- The only control of a cat toy: a press by hand changes the mode, and a cat may stand on it with 60 N.
- Heights from the floor, centred on the button's axis.
- Top shell: crown at 85 mm, hole 21.4 mm across. A ring round the hole, 24.2 mm outside, ends at 81.5 mm and keeps the button in.
- Switch below: plunger top at 79.4 mm, clicks at 5 N and 0.25 mm, should never get more than 15 N.
- On the plunger stands a silicone pad, 4 mm across and 4 mm tall, about 9 N/mm, which this part must hold.
- Circuit board: top face at 74.4 mm, hung from two 4.7 mm bosses at x ±16 mm. It is stiffest beside them.
- Two LEDs on the board must show through.
- Indoor use; 50,000 a year.

Light has to pass and a cat has to be borne, so the cap is milky polycarbonate, 1.8 mm thick at the centre with 1.4 mm side walls.

It rests on its pad with the flange 0.4 mm below the shell's ring. Tolerances therefore can't hold the switch down.

Four feet end 1.0 mm above the board. The pad's ring leaves only 2.8 mm of its height free to yield, so in the cap it has about 9 x 4/2.8 = 13 N/mm. A normal press clicks at 0.25 + 5/13 = 0.6 mm, before they touch. Under a paw they land, and the switch gets 0.75 x 13 = 9.8 N, or about 13 N as the rubber stiffens. The other 47 N goes through the feet at about 3 MPa. They straddle the two bosses, where the board bends least. With feet 0.3 mm shorter the switch would get 1.05 x 13 = 13.7 N, or about 20 N as the rubber stiffens: some 5 N too much.

A small ring under the ceiling grips the pad by 0.2 mm. The face is domed to the crown's 240 mm radius and stands 0.2 mm proud. The cap moulds without slides, parted at the flange.

The part in build123d (millimetres):

```python
"""Button cap."""

import math
from build123d import *

DRAFT = 1
RIB_DRAFT = 0.6
RIB = 1.4
LEAD_IN = 0.4  # chamfer at a hole's mouth, unless another is given
COVE = 0.6  # in inside corners
ROOT = 0.5  # how far a rib or boss is sunk into its wall
HEIGHT = 85
DOME_ARCS = [(240, 11), (95, 29), (17, 88.5)]
BUTTON_D = 21
BUTTON_PROUD = 0.2
BUTTON_WALL, BUTTON_FLANGE_D, BUTTON_FLANGE_T, BUTTON_CEILING = 1.4, 23.6, 1.2, 83.4
BUTTON_SEAT_Z, BUTTON_FLOAT = 81.5, 0.4  # the cap rests on the switch and floats under its seat, so no tolerance holds the switch down
BUTTON_STROKE, BUTTON_FOOT_Y, BUTTON_FOOT_L = 1, 3.5, 3  # the feet land before the pad, about 13 N/mm in its ring, overloads the switch
BUTTON_PAD_D, BUTTON_PAD_T, BUTTON_PAD_SEAT, BUTTON_PAD_GRIP = 4, 4, 1.2, 0.2  # silicone, 50 Shore A
SWITCH_H = 5
BUTTON_BOARD_TOP = BUTTON_CEILING - BUTTON_PAD_T - SWITCH_H
BUTTON_SCREW_X = 16


def lean(height, draft=DRAFT):
    return abs(height) * math.tan(math.radians(draft))


def turned(points):
    """A solid of revolution about Z from (r, z) corners."""
    with BuildPart() as body:
        with BuildSketch(Plane.XZ):
            with BuildLine():
                Polyline(*points, close=True)
            make_face()
        revolve(axis=Axis.Z)
    return body.part


def post(d, root, tip, draft=RIB_DRAFT, chamfer=0):
    """A drafted round post, or the room of a hole, that is d across at its tip."""
    end = [(d / 2, tip - math.copysign(chamfer, tip - root)), (d / 2 - chamfer, tip)] if chamfer else [(d / 2, tip)]
    return turned([(0, root), (d / 2 + lean(tip - root, draft), root), *end, (0, tip)])


def pilot(d, mouth, end, draft=0.0, chamfer=LEAD_IN):
    """The room of a cored hole with a lead-in at its mouth."""
    r = d / 2 + lean(end - mouth, draft)
    return turned([(0, mouth), (r + chamfer, mouth), (r, mouth + math.copysign(chamfer, end - mouth)), (d / 2, end), (0, end)])


def drafted(sketch, root, tip, draft=RIB_DRAFT):
    """The sketch, lying at height root, drawn to height tip with draft."""
    prism = Solid.extrude(sketch.faces()[0], (0, 0, abs(tip - root)))
    solid = prism.draft(prism.faces().sort_by(Axis.Z)[1:-1], Plane.XY, draft)
    return (solid if tip > root else solid.mirror(Plane.XY)).moved(Location((0, 0, root)))


def block(x0, x1, y0, y1, root, tip, draft=RIB_DRAFT, corner=0):
    """A drafted rib or pocket, with its sizes at the root."""
    with BuildSketch() as plan:
        with Locations(((x0 + x1) / 2, (y0 + y1) / 2)):
            RectangleRounded(x1 - x0, y1 - y0, corner) if corner else Rectangle(x1 - x0, y1 - y0)
    return drafted(plan.sketch, root, tip, draft)


def level_edges(builder, z):
    return builder.edges().filter_by(lambda edge: all(abs((edge @ t).Z - z) < 0.01 for t in (0, 0.5, 1)))


def both_sides():
    return PolarLocations(0, 2)


r, crown = BUTTON_D / 2, DOME_ARCS[0][0]
sole, shoulder = BUTTON_BOARD_TOP + BUTTON_STROKE, BUTTON_SEAT_Z - BUTTON_FLOAT
skirt, flange = sole + BUTTON_STROKE, shoulder - BUTTON_FLANGE_T
top, inner, heel = HEIGHT + BUTTON_PROUD, r - BUTTON_WALL, BUTTON_SCREW_X - BUTTON_FOOT_L / 2
with BuildPart() as cap:
    with BuildSketch(Plane.XZ):
        with BuildLine():
            face = JernArc((0, top), (1, 0), crown, -math.degrees(math.asin((r - 0.05) / crown)))
            Polyline(face @ 1, (r, shoulder), (BUTTON_FLANGE_D / 2, shoulder), (BUTTON_FLANGE_D / 2, flange), (r, flange),
                     (r - 0.1, skirt), (inner + 0.15, skirt), (inner, BUTTON_CEILING), (0, BUTTON_CEILING), (0, top))
        make_face()
    revolve(axis=Axis.Z)
    fillet(cap.edges().filter_by(GeomType.CIRCLE).filter_by(lambda e: e.is_closed).sort_by(Axis.Z)[-1], 0.3)
    fillet(level_edges(cap, BUTTON_CEILING), COVE)
    # Ring that holds the pad
    add(post(BUTTON_PAD_D + 2, BUTTON_CEILING + ROOT, BUTTON_CEILING - BUTTON_PAD_SEAT, DRAFT))
    add(pilot(BUTTON_PAD_D - BUTTON_PAD_GRIP, BUTTON_CEILING - BUTTON_PAD_SEAT, BUTTON_CEILING, chamfer=0.3), mode=Mode.SUBTRACT)
    # Feet: they straddle the dome's bosses and end the stroke
    with both_sides():
        for y in (-BUTTON_FOOT_Y, BUTTON_FOOT_Y):
            add(block(inner + 0.1, heel + BUTTON_FOOT_L, y - RIB / 2, y + RIB / 2, shoulder, sole))
    add(turned([(0, sole), (math.hypot(heel, BUTTON_FOOT_Y), sole), (r + 0.5, skirt), (0, skirt)]), mode=Mode.SUBTRACT)

result = cap.part
```
